Inside a cat ball, one frame must hold an 8 g gearmotor on the polar axis, a 17 x 10 x 5 mm pouch cell beside it at -X, stuck on by a 12 x 8 mm pad of adhesive foam 0.5 thick, and a round board, through drops that load the gearmotor with about 80 N; 200,000 a year. From the ball's centre, the motor's can (10 mm in X, 12 in Y, corners rounded off) runs from Z -3.7 to 8.3, with a square-cornered 10 x 12 gearbox plate just below it, 1.0 thick and open underneath; the board's underside lies at Z 10.8, with 1.4 mm locating holes at X -5.6, Y ±10.1, and screws of 1.4 x 6 come from below at radius 10.8, at 0 and ±100 degrees, into the shell above. At those angles the shell has ribs up to 1.4 thick beside the motor, with their inner faces at radius 13.85, and a weight turns below Z -1.5 outside radius 8.4.

So many seats in one piece suit injection moulding, in ABS, which also bends enough for snap hooks.

A sleeve fits the can with 0.05 mm of play. The gearbox plate's square corners seat on its end, and two hooks, 5 wide at the root and 1.4 thick, catch under the plate. From root to catch they are 8.3 mm long, so snapping in strains them by 1.5 x 1.4 x 0.45 / 8.3² = 1.4%.

The cell stands in a cradle 18.4 mm long. Its front is open, so the cell is pressed straight in, has room to swell, and the mould needs no slide there.

Three hollow standoffs carry the board and guide the screws down 3.8 mm wells. They fit inside the shell's ribs, and a fork on one rib sets the angle. Two 1.2 mm pins locate the board.

Standoffs and cradle end at Z -0.9, above the weight. Two fins on the sleeve go lower, out to radius 7.9, to stop the weight's bore in a drop.

CAD program (CadQuery, mm):

```python
"""Carrier."""

import math
import cadquery as cq

BALL_R = 20.5
DRAFT, RIB_DRAFT, ROOT_R, LEAD_IN = 1.0, 0.6, 0.4, 0.3
PLAY = 0.05
SCREW_R, SCREW_ANGLES = 10.8, (0, 100, -100)  # uneven, so the board fits one way
BOARD_Z = 10.8
SCREW_HOLE_D = 1.6
PIN_AT = (-5.6, 10.1)
PIN_D = 1.2
PIN_H = 1.4
CELL_T = 5.0
MOTOR_D = 12.0
MOTOR_FLATS = 10.0
GEARBOX_L, GEARBOX_Z = 9.0, -12.7
GEAR_PLATES = ((0.0, 1.0), (3.1, 3.7), (8.0, 9.0))
WALL, SLEEVE_CORNER = 1.0, 2.5
DECK_Z, DECK_T, SLEEVE_Z = 6.5, 1.5, GEARBOX_Z + GEARBOX_L
DECK_RIM = 2.4  # round the sleeve
HOOK_W, HOOK_T, HOOK_SLOT, HOOK_ROOT_Z = 5.0, 1.4, 1.0, 3.4
HOOK_BARB, HOOK_LEAD, HOOK_TAPER, HOOK_PLAY, HOOK_ROOM = 0.5, 1.4, 3, 0.2, 9.2
CRADLE_L, CRADLE_FLOOR, CRADLE_CORNER = 18.4, 0.9, 0.8
CHEEK_REACH, BACK_W, BACK_Z = (5.6, 3.0), 13.0, 9.2  # the cradle's ends at floor and deck; its back, which carries the pad
STANDOFF_D, STANDOFF_BORE, SEAT_D, SEAT_T = 6.0, 3.8, 2.9, 1.3
PIN_LUG_W, FORK_R, FORK_GAP, FORK_LEAD, FORK_TAPER = 2.0, 15.2, 1.5, 0.8, 20
RIB_W, FIN_R = 1.2, 7.9
SLEEVE_X, SLEEVE_Y = MOTOR_FLATS / 2 + PLAY, MOTOR_D / 2 + PLAY
CATCH_Z = GEARBOX_Z + GEAR_PLATES[-1][0] - HOOK_PLAY
CRADLE_X = -SLEEVE_X - WALL - 0.2  # the wall that the cell is stuck to


def polar(r, angle):
    return r * math.cos(math.radians(angle)), r * math.sin(math.radians(angle))


def lean(height, angle=DRAFT):
    return height * math.tan(math.radians(angle))


def level(z):
    return cq.Workplane("XY", origin=(0, 0, z))


SCREWS = [polar(SCREW_R, angle) for angle in SCREW_ANGLES]
PINS = [(PIN_AT[0], side * PIN_AT[1]) for side in (1, -1)]
HOOK_SLOTS = [(x * (HOOK_W + HOOK_SLOT) / 2, y * SLEEVE_Y) for x in (1, -1) for y in (1, -1)]


def screw_cones(z, bottom_r, top_r, height):
    """A cone on each screw's axis, from z up."""
    return level(z).pushPoints(SCREWS).eachpoint(cq.Solid.makeCone(bottom_r, top_r, height))


def slot_between(z, start, end, width):
    """The outline of a slot whose round ends are centred on two points."""
    (x0, y0), (x1, y1) = start, end
    angle = math.degrees(math.atan2(y1 - y0, x1 - x0))
    return level(z).center((x0 + x1) / 2, (y0 + y1) / 2).slot2D(math.dist(start, end) + width, width, angle)


def sleeve_outline(wall):
    """Eight faces that touch the motor's can, grown by a wall."""
    return (
        cq.Sketch()
        .rect(2 * (SLEEVE_X + wall), 2 * (SLEEVE_Y + wall))
        .vertices()
        .chamfer(SLEEVE_CORNER + wall * (2 - math.sqrt(2)))
    )


def sleeve(wall, z0, z1):
    """The sleeve's bore or outside between two heights; both widen toward the deck."""
    outlines = [
        sleeve_outline(wall + lean(z - SLEEVE_Z, RIB_DRAFT)).moved(cq.Location((0, 0, z)))
        for z in (z0, z1)
    ]
    return cq.Workplane("XY").placeSketch(*outlines).loft()


def cradle_room(wall, z0, z1):
    """The room for the cell or the cradle's outside between two heights, before its front is cut away."""
    outlines = []
    for z in (z0, z1):
        grown = wall + lean(z - DECK_Z / 2, RIB_DRAFT)
        outline = (
            cq.Sketch()
            .rect(2 * (CELL_T + grown), CRADLE_L + 2 * grown)
            .vertices()
            .fillet(CRADLE_CORNER + grown)
        )
        outlines.append(outline.moved(cq.Location((CRADLE_X - CELL_T, 0, z))))
    return (
        cq.Workplane("XY")
        .placeSketch(*outlines)
        .loft()
        .faces("<Z")
        .edges()
        .fillet(ROOT_R + wall / 4)
    )


def cradle_front():
    """The sloping front of the cradle's ends, from deck to floor, as x and z."""
    return [(CRADLE_X - CHEEK_REACH[1], DECK_Z), (CRADLE_X - CHEEK_REACH[0], 0)]


def hook_slot(x, y, z):
    """One slot beside a hook, from the hook's root down to z."""
    outlines = [
        cq.Sketch()
        .rect(HOOK_SLOT + 2 * lean(HOOK_ROOT_Z - height, HOOK_TAPER), 4 * HOOK_T)
        .moved(cq.Location((x, y, height)))
        for height in (z, HOOK_ROOT_Z)
    ]
    return cq.Workplane("XY").placeSketch(*outlines).loft().faces(">Z").edges("|Y").fillet(ROOT_R)


under_z, tip_z = DECK_Z - DECK_T, CATCH_Z - HOOK_LEAD

# Hollow standoffs run down to the cradle's floor; two are tied to the cradle's ends and open toward the hooks, the third is tied to the sleeve
standoff_h = under_z + CRADLE_FLOOR
carrier = (
    level(under_z)
    .pushPoints([(CRADLE_X - WALL + STANDOFF_D / 2, side * HOOK_ROOM) for side in (1, -1)])
    .rect(STANDOFF_D, 2 * RIB_W)
    .extrude(-standoff_h, taper=RIB_DRAFT)
    .union(screw_cones(-CRADLE_FLOOR, STANDOFF_D / 2 - lean(standoff_h, RIB_DRAFT), STANDOFF_D / 2, standoff_h))
    .cut(level(under_z).rect(2 * (WALL - CRADLE_X), 2 * HOOK_ROOM).extrude(-standoff_h, taper=-RIB_DRAFT))
    .union(slot_between(DECK_Z, (0, 0), SCREWS[0], RIB_W).extrude(-DECK_Z - CRADLE_FLOOR, taper=RIB_DRAFT))
)

# The cradle is open at its front: the cell is pressed straight onto its pad, and is free to swell
top, foot = cradle_front()
front = (
    cq.Workplane("XZ")
    .polyline([top, (-BALL_R, DECK_Z), (-BALL_R, -CRADLE_FLOOR), (foot[0], -CRADLE_FLOOR), foot])
    .close()
    .extrude(BALL_R, both=True)
)
carrier = carrier.union(cradle_room(WALL, -CRADLE_FLOOR, DECK_Z)).cut(front)

# Sleeve, with two tapered hooks that catch under the gearbox's rear plate
inner, outer = SLEEVE_Y, SLEEVE_Y + HOOK_T
barb = [(inner, CATCH_Z), (inner - HOOK_BARB, CATCH_Z), (inner - HOOK_BARB, CATCH_Z - LEAD_IN), (inner + 0.2, tip_z)]
back = [(outer + lean(z - SLEEVE_Z, RIB_DRAFT), z) for z in (tip_z, under_z)]
hook = (
    cq.Workplane("YZ")
    .polyline([*barb, *back, (inner, under_z)])
    .close()
    .extrude(HOOK_W / 2, both=True)
)
carrier = carrier.union(sleeve(WALL, SLEEVE_Z, DECK_Z)).union(hook).union(hook.mirror("XZ"))
for x, y in HOOK_SLOTS:
    carrier = carrier.cut(hook_slot(x, y, tip_z))

# Two fins on the sleeve's flats stop the weight's bore in a drop
carrier = carrier.union(
    level(-CRADLE_FLOOR)
    .rect(2 * FIN_R, RIB_W - 2 * lean(DECK_Z + CRADLE_FLOOR, RIB_DRAFT))
    .extrude(SLEEVE_Z + CRADLE_FLOOR, taper=RIB_DRAFT)
)

# Deck: a rim round the sleeve, three arms, and the fork that straddles a rib of the shell
prongs = [((SCREW_R + STANDOFF_BORE / 2 + FORK_R) / 2, side * (FORK_GAP + RIB_W) / 2) for side in (1, -1)]
prong_l = FORK_R - SCREW_R - STANDOFF_BORE / 2
deck = level(DECK_Z).placeSketch(sleeve_outline(DECK_RIM)).extrude(-DECK_T)
for screw in SCREWS:
    deck = deck.union(slot_between(DECK_Z, (0, 0), screw, STANDOFF_D).extrude(-DECK_T))
deck = deck.union(
    level(DECK_Z)
    .polyline([(SLEEVE_X, -SLEEVE_Y), (SCREW_R, -STANDOFF_D / 2), (SCREW_R, STANDOFF_D / 2), (SLEEVE_X, SLEEVE_Y)])
    .close()
    .extrude(-DECK_T)
)
for screw, pin in zip(SCREWS[1:], PINS):
    deck = deck.union(slot_between(DECK_Z, screw, pin, 2 * PIN_LUG_W).extrude(-DECK_T))
    deck = deck.union(level(DECK_Z).polyline([(0, 0), screw, pin, (CRADLE_X, 0)]).close().extrude(-DECK_T))
deck = deck.union(level(DECK_Z).pushPoints(prongs).rect(prong_l, RIB_W).extrude(-DECK_T))
carrier = carrier.union(deck).union(
    level(DECK_Z).pushPoints(prongs).rect(prong_l, RIB_W).extrude(FORK_LEAD, taper=FORK_TAPER)
)

# Over the deck: the standoffs that carry the board, two with a lug and a pin for it
board_h = BOARD_Z - DECK_Z
carrier = carrier.union(screw_cones(DECK_Z, STANDOFF_D / 2, STANDOFF_D / 2 - lean(board_h), board_h))
for screw, pin in zip(SCREWS[1:], PINS):
    carrier = carrier.union(slot_between(DECK_Z, screw, pin, PIN_LUG_W).extrude(board_h, taper=DRAFT))
carrier = carrier.union(
    level(BOARD_Z).pushPoints(PINS).circle(PIN_D / 2).extrude(PIN_H).faces(">Z").edges().chamfer(LEAD_IN)
)

# Wells for the screws, with room for the driver's sleeve and a funnel to the seat
funnel = (STANDOFF_BORE - SEAT_D) / 2
seat_z = BOARD_Z - SEAT_T
carrier = (
    carrier.cut(level(seat_z).pushPoints(SCREWS).circle(SCREW_HOLE_D / 2).extrude(SEAT_T))
    .cut(screw_cones(seat_z - funnel, STANDOFF_BORE / 2, SEAT_D / 2, funnel))
    .cut(
        screw_cones(
            seat_z - funnel - BOARD_Z,
            STANDOFF_BORE / 2 + lean(BOARD_Z, RIB_DRAFT),
            STANDOFF_BORE / 2,
            BOARD_Z,
        )
    )
    .cut(sleeve(0, SLEEVE_Z, DECK_Z))
    .cut(cradle_room(0, 0, DECK_Z))
)

# The cradle's back rises over the deck
back_x, bore_x = CRADLE_X + lean(DECK_Z / 2, RIB_DRAFT), -SLEEVE_X - lean(DECK_Z - SLEEVE_Z, RIB_DRAFT)
carrier = carrier.union(
    level(DECK_Z)
    .center((back_x + bore_x) / 2, 0)
    .rect(bore_x - back_x, BACK_W)
    .extrude(BACK_Z - DECK_Z, taper=RIB_DRAFT)
)

result = carrier
```
